- Encloses an alternator's output: 1,624 A, 400 V.
- Datum: underside of the floor, midway between the walls, over the shaft's axis; y along the box.
- At y -530 it opens into a breaker cabinet, 700 wide, top 350 above this floor. It ends at y 330.
- Supports: M10 at x ±322, y ±240.
- Sixteen leads rise through the floor within x ±230, y -30 to 260.
- Four bar posts: M10 at x ±65 and ±195, y -130.
- Three transformers: 6.3 mm screws at x -65, 65, 195, y -328 and -252.
- Wall x -350 carries a control cabinet: M8 at y ±280, heights 60 and 290, bolted from the cabinet into weld nuts on this wall's inside. A loom passes in a 32 mm grommet at y -345, height 223.
- A small loom is tied down at x -245, y -110.
- Lid: 6.3 mm screws at x ±333, y -470 and 270.
- 60 a year.

Floor, two walls and the lid's seat come from one blank of 2 mm DC01, laser-cut and folded into a trough 700 wide, 350 high and 860 long. One blank puts every hole in place at once. Both ends stay open: one joins the breaker cabinet, the other gets a separate plate.

The walls turn inward by 30 mm at the top. These lips stiffen the long edges and hold the lid's screws in 5 mm pilots.

All the leads share one window, 540 × 310 with 25 mm corners. This matters in a steel floor: separate holes would put a closed steel loop round each phase and heat it, while in a common window the currents cancel.

Supports and posts have 11 mm holes, the transformers 5 mm pilots, the control cabinet 9 mm holes. A pair of slots takes the loom's cable tie.

CAD program (CadQuery, mm):

```python
"""Terminal box."""

import cadquery as cq

CLEAR = {4: 4.5, 5: 5.5, 6: 6.6, 8: 9, 10: 11, 12: 13.5, 16: 17.5, 20: 22}
SCREW_PILOT = 5
LEAD_WAY = (-1340, -1050, -40, 270)
BOX_W = 700
BOX_T = 2
BOX_LIP = 30
TERMINAL_Y, TERMINAL_Z = (-530, 330), (510, 860)
SADDLE_BOLT = (322, 240)
POLE_PITCH = 130
POLE_X = [POLE_PITCH * (k - 1.5) for k in range(4)]  # N, L1, L2, L3
INSULATOR_Y = -130
TRANSFORMER_Y = -290
CONTROL_Z = 820
PLATE_BOLT_X = 280
CONTROL_BOLTS = [(x, z) for x in (-PLATE_BOLT_X, PLATE_BOLT_X) for z in (-250, -20)]
GROMMET_AT, GROMMET_HOLE = (-345, 733), 32  # between terminal box and control cabinet: y, z
EXCITER_TIE = (-245, -110)


def grid(us, vs):
    return [(u, v) for u in us for v in vs]


def corners(u, v):
    return grid((-u, u), (-v, v))


def holes(plane, d, points):
    """Cutters through one thickness of sheet."""
    return plane.pushPoints(points).circle(d / 2).extrude(BOX_T)


LID_SCREWS = grid((17 - BOX_W / 2, BOX_W / 2 - 17), (TERMINAL_Y[0] + 60, TERMINAL_Y[1] - 60))
TRANSFORMER_SCREWS = grid(POLE_X[1:], (TRANSFORMER_Y - 38, TRANSFORMER_Y + 38))

half, (low, top) = BOX_W / 2, TERMINAL_Z
height = top - low
length = TERMINAL_Y[1] - TERMINAL_Y[0]

floor = cq.Workplane("XY")
lips = cq.Workplane("XY", origin=(0, 0, height - BOX_T))
side = cq.Workplane("YZ", origin=(-half, 0, 0))

# Folded sheet: bends of inside radius BOX_T, open at both ends and between the lips
inside = (
    cq.Workplane("XY", origin=(0, TERMINAL_Y[0], BOX_T))
    .box(BOX_W - 2 * BOX_T, length, height - 2 * BOX_T, centered=(True, False, False))
    .edges("|Y")
    .fillet(BOX_T)
)
mouth = cq.Workplane("XY", origin=(0, TERMINAL_Y[0], height - 2 * BOX_T)).box(
    BOX_W - 2 * BOX_LIP, length, 3 * BOX_T, centered=(True, False, False)
)
box = (
    cq.Workplane("XY", origin=(0, TERMINAL_Y[0], 0))
    .box(BOX_W, length, height, centered=(True, False, False))
    .edges("|Y")
    .fillet(2 * BOX_T)
    .cut(inside)
    .cut(mouth)
)

# Way for the leads
lead_way = (
    floor.center(0, (LEAD_WAY[2] + LEAD_WAY[3]) / 2)
    .rect(540, LEAD_WAY[3] - LEAD_WAY[2])
    .extrude(BOX_T)
    .edges("|Z")
    .fillet(25)
)
box = box.cut(lead_way)

box = box.cut(holes(floor, CLEAR[10], [*corners(*SADDLE_BOLT), *grid(POLE_X, [INSULATOR_Y])]))
box = box.cut(holes(floor, SCREW_PILOT, TRANSFORMER_SCREWS))
box = box.cut(holes(lips, SCREW_PILOT, LID_SCREWS))
box = box.cut(holes(side, CLEAR[8], [(y, CONTROL_Z + z - low) for y, z in CONTROL_BOLTS]))  # for M8 bolts into nuts welded on inside, so that no loose nut can drop on the bars
box = box.cut(holes(side, GROMMET_HOLE, [(GROMMET_AT[0], GROMMET_AT[1] - low)]))

# A pair of slots astride the bundle, for a cable tie
tie_bridge = (
    floor.center(*EXCITER_TIE)
    .pushPoints([(-5, 0), (5, 0)])
    .rect(4, 6)
    .extrude(BOX_T)
    .edges("|Z")
    .fillet(1)
)
box = box.cut(tie_bridge)

result = box
```
